- Lower of two blocks that hold a drone's plug-in landing leg. Datum: the leg's axis at this block's underside.
- The leg is a tube 20 mm outside. It is pushed up from below and pulled out by hand, often with grit or wet grass on it.
- The second block holds the leg's top and starts 26 mm above the datum.
- Two side plates run parallel to the leg, inner faces 48 mm apart. Each has two 3.4 mm holes, 12.5 mm either side of the leg's axis and 3.5 mm above the datum.
- In a hard landing the leg presses sideways with 1.65 kN, parallel to the plates.
- 200 a year.

The leg levers against this block, so it must be stiff across the gap between the plates yet let the tube slide. I mill it from 6061-T6 as a block of 34 × 48 × 7 mm. The 48 mm fills the space between the plates, and the M3 screws draw both up against it.

The bore is 20.5 mm. In a 20.1 mm bore a clean tube slides by hand without the leg rattling much, but the play is only 0.1 mm in all, and any grain of sand thicker than that can jam the leg. The second block's bore is still that tight, so I ask its designer to open it to 20.5 mm too; until then a gritty leg can jam there. The wider bores let grains up to 0.25 mm through all round the leg, or up to 0.5 mm on one side alone, at the price of more rattle; coarser grit and grass must still be wiped off before the leg goes in, so the need is even then met only in part. A 0.5 mm chamfer on the lower edge leads it in.

The bore leaves 6.75 mm of metal on each side. Taken as a beam 20 mm long with fixed ends, the loaded side bends with 1,650 × 20 / 8 = 4.1 N m, or 78 MPa, far below the 240 MPa at which 6061-T6 yields. Four M3 threads, 8 mm deep, enter from the two ends beside the bore, and the 7 mm thickness leaves 2 mm round each.

CAD program (FreeCAD, mm):

```python
"""Leg guide."""

import math

import FreeCAD as App
import Part
from FreeCAD import Vector

CORE = {3: 2.5, 4: 3.3}
LEAD_IN = 0.5
TUBE_PLAY = 0.5  # lets fine sand through; the second block's bore needs the same
LEG_D = 20
BRACKET_W = 48
BLOCK_W, BLOCK_SCREW_X, GUIDE_T = 34, 12.5, 7
POST_THREAD = 8


def corners(size, x=0, y=0):
    """The four corners of a rectangle about x, y."""
    return [(x + i * size[0] / 2, y + j * size[1] / 2) for i in (-1, 1) for j in (-1, 1)]


def facing(point, way):
    """The place of a screw whose head bears at point and looks along way."""
    return App.Placement(Vector(*point), App.Rotation(Vector(0, 0, 1), Vector(*way)))


def tapped(d, depth):
    """A blind thread from z = 0 down, with the tap drill three pitches deeper."""
    end = depth + 3 * (d - CORE[d])
    tip = 0.3 * CORE[d]
    thread = Part.makeCylinder(d / 2, depth, Vector(0, 0, -depth))
    drill = Part.makeCylinder(CORE[d] / 2, end, Vector(0, 0, -end))
    point = Part.makeCone(0, CORE[d] / 2, tip, Vector(0, 0, -end - tip))
    return thread.fuse([drill, point]).removeSplitter()


def bore_edges(part, d):
    return [e for e in part.Edges if isinstance(e.Curve, Part.Circle) and abs(e.Curve.Radius - d / 2) < 1e-6]


def block_taps(thickness):
    return [((x, y, thickness / 2), (0, math.copysign(1, y), 0)) for x, y in corners((2 * BLOCK_SCREW_X, BRACKET_W))]


thickness = GUIDE_T
depth = GUIDE_T

thread = tapped(3, POST_THREAD)
part = Part.makeBox(BLOCK_W, BRACKET_W, thickness, Vector(-BLOCK_W / 2, -BRACKET_W / 2, 0))
part = part.cut(Part.makeCylinder((LEG_D + TUBE_PLAY) / 2, depth))
lowest = min(bore_edges(part, LEG_D + TUBE_PLAY), key=lambda e: e.CenterOfMass.z)
part = part.makeChamfer(LEAD_IN, [lowest])
part = part.cut([thread.transformed(facing(*t).toMatrix()) for t in block_taps(thickness)])

result = part
Part.show(result)
```
